The rotor turns one pole's blades through 90° and passes torque to the next pole. Three equal ones stand in line at 37.5 mm pitch, and must couple only in phase. Yearly need: 150,000.

Lengths are from the pole's middle plane. The housing offers a 26.3 mm bore to 12.7 mm on both sides. Beyond it the couplings pass a 24.3 mm bore; on the last pole's drive side it is only 20.3 mm. There the rotor must couple, again only in phase, with the steel drive cam, whose socket lies 15.2 to 24.9 mm from the plane.

Two copper blades, 12 × 2 mm with a 3 mm centre hole, lie across the axis. Their inner faces stand 3.1 mm from the plane when closed and must be free to move 0.25 mm inward. A leaf spring behind each blade, 11 mm wide, bears on a wall 8 mm from the plane, with a dimple 3 mm wide and 0.4 mm deep facing it.

The blades are live at 660 V. A welded pole can put 21 Nm through the coupling.

The shaft itself must insulate between poles, so I make it of BMC. Mould halves form the drum and its pockets; two end slides form the couplings.

The drum is 26 mm in diameter and 25 mm long. Two pockets, 12.15 mm wide, run right through it and push the blades by their edges. The web between them is 5.7 mm thick, which leaves each closed blade its 0.25 mm of inward travel. A 2.7 mm peg on each side of the web centres the blade, and a low pip on each outer wall catches the leaf's dimple.

A splined spigot, 20 mm over and 17 mm at the root, enters the next rotor's 24 mm collar or, on the last pole, the drive cam. Six grooves and two wide teeth prevent a wrong phase; half a turn is harmless, as the blades are symmetrical. Taking only the root circle and the 7 mm core hole, 21 Nm gives about 22 MPa of shear, which a torque test must confirm.

CAD program (CadQuery, mm):

```python
"""Rotor. One pole's drum: a splined spigot toward +x, its socket toward -x, and a pocket for each blade."""

import math

import cadquery as cq

PITCH = 37.5
DRAFT = 0.6
PLAY = 0.1
FIT, SNUG = 0.3, 0.15  # across, between pieces that slip together, and between those that locate each other
BAR_T = 3
DRUM_D, DRUM_X = 26, 12.5
COLLAR_D, SPIGOT_L, SPIGOT_CORE = 24, 11.8, 7
SPLINE_D, SPLINE_ROOT, GROOVE_W = 20, 17, 4
POCKET_X, PEG_HOLE, PEG_L, PIP_L = 8, 3, 1.1, 0.35
PEG_D = PEG_HOLE - FIT
FLOAT = 0.25  # each closed blade is lifted so far off the web by the fixed contacts
BLADE_W = 12
JOGGLE = 1
SPOT_H = 0.6
BLADE_X = BAR_T / 2 + SPOT_H + JOGGLE


def across(x):
    """The plane square to the shaft at x; its own axes are y and z."""
    return cq.Workplane("YZ", origin=(x, 0, 0))


def spread(length):
    """How far a drafted wall leans over a length."""
    return abs(length) * math.tan(math.radians(DRAFT))


def drafted(x, radius, end_radius, length):
    """A round, drafted boss or bore along the shaft."""
    return across(x).circle(radius).workplane(offset=length).circle(end_radius).loft(ruled=True)


def spline(x, length, grow=0):
    """Six straight grooves and two wide teeth: the poles and the cam go together only in phase."""
    lean = spread(length)
    width = GROOVE_W - 2 * grow
    near = cq.Sketch().rect(GROOVE_W, width).vertices().fillet(0.5)
    far = cq.Sketch().rect(GROOVE_W + 2 * lean, width + 2 * lean).vertices().fillet(0.5 + lean)
    groove = (
        cq.Workplane("YZ", origin=(x, SPLINE_ROOT / 2 + grow + GROOVE_W / 2, 0))
        .placeSketch(near, far.moved(cq.Location(cq.Vector(0, 0, length))))
        .loft(ruled=True)
    )
    radius = SPLINE_D / 2 + grow
    body = drafted(x, radius, radius - lean, length)
    for angle in (0, 45, 90, 180, 225, 270):
        body = body.cut(groove.rotate((0, 0, 0), (1, 0, 0), angle))
    return body


web = BLADE_X - FLOAT
collar = PITCH - 2 * DRUM_X - FIT - PLAY

rotor = across(-DRUM_X).circle(DRUM_D / 2).extrude(2 * DRUM_X)

core = drafted(DRUM_X, SPIGOT_CORE / 2, SPIGOT_CORE / 2 + spread(SPIGOT_L), SPIGOT_L)
rotor = rotor.union(spline(DRUM_X, SPIGOT_L).cut(core))

rotor = rotor.union(drafted(-DRUM_X - collar, COLLAR_D / 2 - spread(collar), COLLAR_D / 2, collar))
rotor = rotor.cut(spline(-DRUM_X - collar, collar, SNUG / 2))

pocket_h = DRUM_D / 2 + 1  # past the drum's skin
pocket_l, pocket_w = POCKET_X - web, BLADE_W + SNUG
pockets = (
    cq.Workplane("XY", origin=((POCKET_X + web) / 2, 0, 0))
    .rect(pocket_l, pocket_w)
    .workplane(offset=pocket_h)
    .rect(pocket_l + 2 * spread(pocket_h), pocket_w + 2 * spread(pocket_h))
    .loft(ruled=True)
    .mirror("XY", union=True)
    .mirror("YZ", union=True)
)
rotor = rotor.cut(pockets)

rotor = rotor.union(across(-web - PEG_L).circle(PEG_D / 2).extrude(2 * (web + PEG_L)))
for x in (-POCKET_X, POCKET_X):  # pips that catch the leaves by their pits
    rotor = rotor.union(across(x - PIP_L).circle(PEG_D / 2).extrude(2 * PIP_L))

result = rotor
```
